This is the only mount of an 8 kg engine with an upright crank. It joins the crankcase's flat rear face to two side plates 140 mm apart inside, and must slide 1.5 mm each way to set a drive belt. Heights are from the crankcase's split, and y from the centre line.

The crankcase has M6 threads at y = ±32, z = ±31. The plates have slots for M5 screws at z = −40, −26, 0, 26 and 40. Two jack screws, with 8 mm heads, push forward on the rear face at y = ±54, z = 34. The belt pulls rearward with at least 470 N at z = 97. A sensor bracket needs two M4 threads in the rear face at y = ±8, z = −42, and a cable guard two more from below at y = 0 and 48, z = −48. Expect oil, heat and constant vibration. 200 a year.

The belt sets the load: 470 N at 97 mm tips the engine with 46 N m. The outer screw rows are 80 mm apart on two sides, so each side sees 46 / 0.08 / 2 = 290 N there, little for M5.

I mill a 140 × 96 × 10 mm plate from 6061-T6 and anodise it. Milling gives square edges, and these are the faces that meet the side plates.

- At 10 mm, an M5 thread in the edge keeps 2.5 mm of metal on each side. Five threads a side, 11 mm deep, clamp the plate once the belt is set.
- Three windows lighten it where no screw needs metal. They leave 18 mm strips along the side edges for the threads.
- The jack screws bear on solid plate above the side windows, and stop the engine from creeping back.
- The 12 mm bar under the middle window holds the sensor's and one of the guard's threads.

CAD program (OpenSCAD, mm):

```openscad
// Engine bulkhead. Behind the crankcase; two jack screws push it along the side plates' slots to tension the belt, and stop it there.

$fn = 96;
eps = 0.01;

PLATE_IN = 70;
ENGINE_Z = 345;
FRAME_THREAD = [5, 11];
SIDES = [-1, 1];
PITCH = [[3, 0.5], [4, 0.7], [5, 0.8], [6, 1], [8, 1.25], [10, 1.5]];
CLEARANCE = [[3, 3.4], [4, 4.5], [5, 5.5], [6, 6.6]];

CASE_Z = 52;
MOUNT_SCREWS = [for (y = [-32, 32], z = [-31, 31]) [y, z]];
STATOR_FOOT = 10;
FLYWHEEL_GAP = STATOR_FOOT + 4;  // from the crankcase to the rim
FLYWHEEL_L = 24;                 // the rim's width
FLYWHEEL_AT = CASE_Z + FLYWHEEL_GAP;
LEAD_Y = 24;
TRIGGER_Z = ENGINE_Z - FLYWHEEL_AT - FLYWHEEL_L / 2;
BULKHEAD_T = 10;
BULKHEAD_Z = 48;
BULKHEAD_ROWS = [-40, -26, 0, 26, 40];
BRACKET_L = 36;
BRACKET_SCREWS = [for (y = [-8, 8]) [y, TRIGGER_Z - ENGINE_Z + BRACKET_L]];
LEAD_GUARD_SCREWS = [-24, 24];
LEAD_GUARD_THREAD = [4, 8];

// A hole down from the origin.
module drill(d, depth) {
    translate([0, 0, -depth])
        cylinder(d = d, h = depth + eps);
}

// A blind thread, with the drill's hole below it.
module tap(thread) {
    size = thread[0];
    depth = thread[1];
    pitch = lookup(size, PITCH);
    drill(size, depth);
    drill(size - pitch, depth + 2 * pitch);
}

module window(size, r) {
    offset(r = r)
        offset(delta = -r)
            square(size, center = true);
}

// The bulkhead seen along x: y to the right, z up.
module profile() {
    difference() {
        square([2 * PLATE_IN, 2 * BULKHEAD_Z], center = true);
        window([44, 72], 8);
        for (s = SIDES)
            translate([s * 41, 0])
                window([22, 40], 8);
        for (p = BRACKET_SCREWS)
            translate(p)
                circle(d = 4);
        for (p = MOUNT_SCREWS)
            translate(p)
                circle(d = lookup(6, CLEARANCE));
    }
}

module bulkhead() {
    difference() {
        translate([-BULKHEAD_T, 0, 0])
            rotate([90, 0, 90])
                linear_extrude(height = BULKHEAD_T)
                    profile();
        for (s = SIDES, z = BULKHEAD_ROWS)
            translate([-BULKHEAD_T / 2, s * PLATE_IN, z])
                rotate([-s * 90, 0, 0])
                    tap(FRAME_THREAD);
        for (y = LEAD_GUARD_SCREWS)
            translate([-BULKHEAD_T / 2, LEAD_Y + y, -BULKHEAD_Z])
                rotate([180, 0, 0])
                    tap(LEAD_GUARD_THREAD);
    }
}

bulkhead();
```
